- Closes a belt drive on the side of a robot's forearm.
- Datum: the wrist's swing axis, on the forearm's side face; x runs back, z up.
- The face is a rim 13 mm wide. Its outline is a 57 mm radius about the axis, widening back to x = 482, between z = −124 and 45. The upper edge is hollow, down to z = 8 at x = 348.
- M4 threads, 10 mm deep, at (−27, 42.5), (−36, −35.5), (204, −81.5), (452.5, −117), (417, 19.5) and (230, 10).
- Pulleys stand 10 mm out of the face; a motor shaft 11 mm.
- Spatter, knocks and a rubbing torch cable outside.
- Removed for belt changes. 60 a year.

Spatter and knocks rule out thin plastic, and the curved outline with its rounded shoulder suits a casting. At 60 a year that is A356 in sand.

The crown stands 18 mm out with a 4.5 mm wall, so the inside is at 13.5 mm: 2.5 mm above the motor shaft and 3.5 mm above the pulleys. The outer shoulder is rounded in steps, so the shoulder itself gives the torch cable no sharp edge to rub on. Plain round counterbores for the screws would: they come within 2.0 to 2.4 mm of the outline, so each would break out through the shoulder and leave a lip about 2 mm high that tapers to a knife edge. Each counterbore therefore runs on straight out through the side, 8.5 mm wide and at the level of its seat. Milling leaves the edges of counterbores and dimples square, so all those on the cover's outside are rounded to 1 mm by hand afterwards; the drawing must call for it in a note, since the model shows them as milled. The edge of the 4.5 mm hole in each seat stays as it is, since the screw's head bears on a ring only 1.25 mm wide there.

The rim is about 12 mm wide and is milled flat after casting, from 2 mm of stock, to close on the forearm's face. Six screw holes have counterbored seats 8 mm above the rim, so an M4 × 16 screw passes through 8 mm and holds over 8 mm, and its head lies below the crown. Two shallow round dimples lie on the front shoulder.

The model, in CadQuery:

```python
"""Left cover."""

import math
import cadquery as cq

CLEAR = {3: 3.4, 4: 4.5, 5: 5.5, 6: 6.6, 8: 9, 10: 11, 12: 13.5, 16: 17.5}
CAP_HEAD = {3: (5.5, 2.5), 4: (7, 3), 5: (8.5, 4), 6: (10, 5), 8: (13, 6), 10: (16, 8), 12: (18, 10), 16: (24, 14)}  # ISO 4762: across, key
FORK_SIDE = [(0, 0, 57), (448, -104, 20), (462, -82, 20), (462, 25, 20), (348, 138, -130), (179, 321, -300)]
FORK_RIM = 13
COVER_H = 18
COVER_WALL = 4.5
COVER_SCREWS = [(-27, 42.5), (-36, -35.5), (204, -81.5), (452.5, -117), (417, 19.5), (230, 10)]
COVER_RUN_OUTS = (122, 225, 262, 289, 114, 86)  # angles at which the screws' counterbores run out, square to the outline
COVER_DIMPLE, COVER_DIMPLE_R, COVER_DIMPLE_ANGLES = (10, 5), 51.5, (150, 203)


def polar(radius, angle):
    return radius * math.cos(math.radians(angle)), radius * math.sin(math.radians(angle))


def level_plane(level):
    """The workplane at that height of the cover, which looks out of its crown."""
    return cq.Workplane("XZ", origin=(0, -level, 0))


def band(level, circles, inset=0):
    """The outline that runs anticlockwise round circles (u, v, radius); a negative radius is a hollow."""
    circles = [(u, v, r - inset) for u, v, r in circles]
    turns = []
    for (u0, v0, r0), (u1, v1, r1) in zip(circles, circles[1:] + circles[:1]):
        turns.append(math.degrees(math.atan2(v1 - v0, u1 - u0) - math.acos((r0 - r1) / math.hypot(u1 - u0, v1 - v0))))

    def rim(k, angle):
        u, v, r = circles[k]
        du, dv = polar(r, angle)
        return u + du, v + dv

    outline = level_plane(level).moveTo(*rim(0, turns[-1]))
    for k, turn in enumerate(turns):
        sweep = (turn - turns[k - 1]) % 360 if circles[k][2] > 0 else -((turns[k - 1] - turn) % 360)
        outline = outline.threePointArc(rim(k, turn - sweep / 2), rim(k, turn))
        if k + 1 < len(circles):
            outline = outline.lineTo(*rim(k + 1, turn))
    return outline.close().val()


def pillow(circles, levels):
    """A solid through one outline at several (level, inset): draft, chamfers and rounded rims."""
    return cq.Workplane(obj=cq.Solid.makeLoft([band(level, circles, inset) for level, inset in levels], True))


# The outside of a cast cover on y = 0, with a flat crown, a rounded shoulder and stock on its rim; and its core
rim_width = FORK_RIM - 1
outside = [(-2, 0), (COVER_H - 11, 0.3), (COVER_H - 4, 4.5), (COVER_H - 1, 9), (COVER_H, 14)]
inside = [(-20, rim_width + 0.6), (-2, rim_width), (COVER_H - COVER_WALL - 3, rim_width + 0.5), (COVER_H - COVER_WALL, rim_width + 3.5)]
cover = pillow(FORK_SIDE, outside).cut(pillow(FORK_SIDE, inside), clean=False)

# The rim's face
cover = cover.cut(level_plane(0).rect(1200, 600).extrude(-3), clean=False)

# The screws' holes, whose counterbores run out through the side and so leave no lip on the shoulder
seat_level, seat_d, run_out = COVER_H - 10, CAP_HEAD[4][0] + 1.5, 12
for (x, z), angle in zip(COVER_SCREWS, COVER_RUN_OUTS):
    u, v = polar(run_out / 2, angle)
    seat = level_plane(seat_level).center(x + u, z + v).slot2D(run_out + seat_d, seat_d, angle).extrude(10)
    cover = cover.cut(seat, clean=False)
holes = level_plane(0).pushPoints(COVER_SCREWS).circle(CLEAR[4] / 2).extrude(COVER_H, both=True)
cover = cover.cut(holes, clean=False)

# The edges that counterbores and dimples leave on the outside are rounded to 1 by hand after milling
dimple_d, dimple_depth = COVER_DIMPLE
dimples = (
    level_plane(COVER_H)
    .pushPoints([polar(COVER_DIMPLE_R, angle) for angle in COVER_DIMPLE_ANGLES])
    .circle(dimple_d / 2)
    .extrude(-dimple_depth)
)
result = cover.cut(dimples, clean=False)
```
